This is the underside of a drone's right wing from the kink to the tip, 100 a year. Distances are in mm from the aircraft's centreline. The wing section has 2% camber; it goes from a 290 chord, 9.5% thick, at 405 to a 192 chord, 8% thick, at 1,200, with the leading edge swept back 56 and the chord line raised 33. The skin meets the inner skin at 405, a tip cap at 1,190 and the upper skin along the leading and trailing edges, and is bonded to ribs at 405, 550, 710, 870 and 1,030. An aileron hinged at 80% of the chord swings 20° each way from 554.5 outward. A servo housing 34 x 50 comes through the surface between 750 and 800, with its shaft at 790 and 52 ahead of the hinge. Air loads reach 500 Pa, and the surface gets to 70 °C in the sun.

The skin is a shallow, single-sided shape with no undercut, so a sheet of ASA is vacuum-formed over a simple tool. ASA stands sunlight, and its softening point lies above 70 °C. At 0.5 mm the piece weighs about 85 g; the ribs, at most 160 mm apart, keep it in shape.

It starts just outboard of the kink. That leaves one straight-sided panel, which lies flat on the router for trimming.

Two openings are cut square to the panel. The aileron's starts at 552, which leaves a 2.5 mm gap at the aileron's inner end. It runs out through the trailing edge, and its front edge lies 0.6 of the aileron's nose radius ahead of the hinge, so the skin still covers the front of the nose. Its inner corner has a 2.5 mm radius, which a 4 mm cutter can follow. The servo's window is 0.3 mm larger all round than the housing.

CAD program (FreeCAD, mm):

```python
"""Right outer lower skin."""

import math

import FreeCAD as App
import Part
from FreeCAD import Vector


class Station:
    """One section of a flying surface."""

    def __init__(self, span, lead, rise, chord, thick):
        self.span = span
        self.lead = lead  # leading edge, along the chord
        self.rise = rise  # chord line, across the surface
        self.chord = chord
        self.thick = thick  # share of the chord


class Panel:
    """A flying surface in its own frame: X along the chord, Y along the span."""

    def __init__(self, root, tip, camber, hinge):
        self.root = root
        self.tip = tip
        self.camber = camber  # share of the chord
        self.hinge = hinge  # share of the chord


SKIN = 0.5
GLUE = 0.12
PLAY = 0.2  # between the wing's skins and the pieces at their ends
CUTTER_R = 2  # inside corners of routed skins
WING = Panel(Station(405, 0, 0, 290, 0.095), Station(1200, 56, 33, 192, 0.08), 0.02, 0.8)
KINK_Y, TIP_Y, TIP_CAP = WING.root.span, WING.tip.span, 10
DIHEDRAL = math.degrees(math.atan2(WING.tip.rise, TIP_Y - KINK_Y))
AILERON_Y = 552
KNOTS = (0, 0.015, 0.08, 0.35, 0.92)  # where the aerofoil's arcs are paired, as shares of the chord
SERVO_T = 10
LINK = 52
SERVO_FRAME_X = (-24, 10)
SERVO_FRAME_Y = (-40, 10)
AILERON_SERVO = (790, 8.4)
OUTER_PANEL = App.Placement(Vector(0, KINK_Y, 0), App.Rotation(Vector(1, 0, 0), DIHEDRAL))


def arcs(points):
    """Arcs through ends and middles in turn; one that is all but flat is drawn straight."""
    edges = []
    for k in range(0, len(points) - 2, 2):
        a, b, c = points[k:k + 3]
        edge = Part.Arc(a, b, c).toShape()
        edges.append(edge if edge.Curve.Radius < 50000 else Part.makeLine(a, c))
    return edges


def lines(*points):
    return [Part.makeLine(a, b) for a, b in zip(points, points[1:]) if (b - a).Length > 1e-6]


def ruled(sections):
    """A straight loft through two closed sections, each a list of edges in the same order."""
    faces = [Part.Face(Part.Wire(edges)) for edges in sections]
    faces += [Part.makeRuledSurface(a, b) for a, b in zip(*sections)]
    shell = Part.makeCompound(faces)
    shell.sewShape()
    return Part.makeSolid(shell)


def aerofoil(chord, thick, camber, side, inset):
    """One side of a NACA four-digit section as tangent arcs: ends and middles in turn, then the trailing edge."""

    def point(s):
        mean = camber * (0.8 * s - s * s) / 0.16 if s < 0.4 else camber * (0.2 + 0.8 * s - s * s) / 0.36
        half = 5 * thick * (0.2969 * s**0.5 - 0.126 * s - 0.3516 * s**2 + 0.2843 * s**3 - 0.1036 * s**4)
        return complex(chord * s, chord * (mean + side * half) + side * SKIN * s)

    def unit(v):
        return v / abs(v)

    def phase(v):
        return math.atan2(v.imag, v.real)

    knots = [(point(s), unit(point(s + 1e-4) - point(s - 1e-4)) if s else side * 1j) for s in KNOTS]
    nodes = knots[:1]
    for (a, p), (b, q) in zip(knots, knots[1:]):
        along, spread = ((b - a) * (p + q).conjugate()).real, abs(p - q) ** 2
        arm = (math.sqrt(along**2 + spread * abs(b - a) ** 2) - along) / spread
        nodes += [((a + b + arm * (p - q)) / 2, unit(b - a - arm * (p + q))), (b, q)]
    points = nodes[:1]
    for (a, p), (b, q) in zip(nodes, nodes[1:]):
        points += [((a + b) / 2 - 0.5j * (b - a) * math.tan(phase(q / p) / 4), unit(b - a)), (b, q)]
    return [a - side * 1j * p * inset for a, p in [*points, (point(1), 1)]]


def share(panel, span):
    """How far out a section lies: 0 at the root and inboard of it, 1 at the tip."""
    return max(span - panel.root.span, 0) / (panel.tip.span - panel.root.span)


def profile(panel, span, side, inset=0):
    """Points of the upper (1) or lower (-1) side at that span."""
    t = share(panel, span)
    root, tip = (
        [complex(s.lead, s.rise) + p for p in aerofoil(s.chord, s.thick, panel.camber, side, inset)]
        for s in (panel.root, panel.tip)
    )
    points = [a + (b - a) * t for a, b in zip(root, tip)]
    return [Vector(p.real, span, p.imag) for p in points]


def side_edges(points):
    return arcs(points[:-1]) + lines(*points[-2:])


def height(panel, span, u, side):
    """Height of one side at u along the chord."""
    points = profile(panel, span, side)
    k = 2 * sum(p.x < u for p in points[2:-2:2])
    arc = Part.Circle(*points[k:k + 3])
    centre = arc.Center
    return centre.z + math.copysign(math.sqrt(arc.Radius**2 - (u - centre.x) ** 2), points[k + 1].z - centre.z)


def skin_body(panel, spans, side):
    """One skin, from the chord plane over to the trailing edge."""
    sections = []
    for span in spans:
        outer, inner = (profile(panel, span, side, inset) for inset in (0, SKIN))
        sections.append(side_edges(outer) + lines(outer[-1], inner[-1], inner[-2]) + arcs(inner[-2::-1]) + lines(inner[0], outer[0]))
    return ruled(sections)


def hinge(panel, span):
    """A point of the hinge's axis, and the radius of the control surface's nose there."""
    ends = []
    for s in (panel.root, panel.tip):
        u = s.lead + panel.hinge * s.chord
        upper, lower = height(panel, s.span, u, 1), height(panel, s.span, u, -1)
        ends.append((u, (upper + lower) / 2, (upper - lower) / 2))
    u, w, radius = (a + (b - a) * share(panel, span) for a, b in zip(*ends))
    return Vector(u, span, w), radius


def hinge_at(panel, span):
    """The frame on the hinge: Y along its axis, X aft."""
    origin = hinge(panel, span)[0]
    axis = (hinge(panel, span + 1)[0] - origin).normalize()
    aft = axis.cross(Vector(0, 0, 1)).normalize()
    return App.Placement(origin, App.Rotation(aft, axis, aft.cross(axis), "XYZ"))


def servo_at(panel, span, depth):
    """The servo's frame: its shaft is parallel to the hinge, one pushrod ahead, and its case lies on the cover."""
    drop = depth - SERVO_T / 2
    return hinge_at(panel, span) * App.Placement(Vector(-math.sqrt(LINK**2 - drop**2), 0, -drop), App.Rotation())


def servo_window(panel, span, depth, limits, grow=0.3):
    """The skin's opening round a servo frame, in the plane on which the skin is trimmed."""
    (x0, x1), (y0, y1) = ((a - grow, b + grow) for a, b in (SERVO_FRAME_X, SERVO_FRAME_Y))
    low, high = limits
    window = Part.makeBox(x1 - x0, y1 - y0, high - low, Vector(x0, y0, low))
    corners = [e for e in window.Edges if e.BoundBox.ZLength > (high - low) / 2]
    window = window.makeFillet(3 + grow, corners)
    at = OUTER_PANEL.inverse() * servo_at(panel, span, depth)
    x_dir = at.Rotation.multVec(Vector(1, 0, 0))
    turn = App.Rotation(Vector(0, 0, 1), math.degrees(math.atan2(x_dir.y, x_dir.x)))
    flat = App.Placement(Vector(at.Base.x, at.Base.y, 0), turn)
    return window.transformed((OUTER_PANEL * flat).toMatrix())


def on_outer_panel(point):
    local = OUTER_PANEL.inverse().multVec(point)
    return local.x, local.y


def cove(span, radii):
    """The point that lies so many nose radii ahead of the aileron's hinge."""
    centre, radius = hinge(WING, span)
    return centre - Vector(radii * radius, 0, 0)


def aileron_opening(limits):
    inner, outer = (on_outer_panel(cove(span, 0.6)) for span in (AILERON_Y, TIP_Y + 10))
    low, high = limits
    aft = WING.root.chord + 10
    corners = [inner, (aft, inner[1]), (aft, outer[1]), outer, inner]
    outline = Part.makePolygon([Vector(x, y, low) for x, y in corners])
    opening = Part.Face(outline).extrude(Vector(0, 0, high - low))
    middle = Vector(*inner, (low + high) / 2)
    corner = [e for e in opening.Edges if (e.CenterOfMass - middle).Length < 1e-3]
    opening = opening.makeFillet(CUTTER_R + 0.5, corner)
    return opening.transformed(OUTER_PANEL.toMatrix())


OUTER_SKIN_Y = (KINK_Y + GLUE, TIP_Y - TIP_CAP - PLAY)
side = -1

skin = skin_body(WING, OUTER_SKIN_Y, side)
for opening in (aileron_opening((-30, 30)), servo_window(WING, *AILERON_SERVO, (-30, 30))):
    skin = skin.cut(opening)

result = skin
Part.show(result)
```
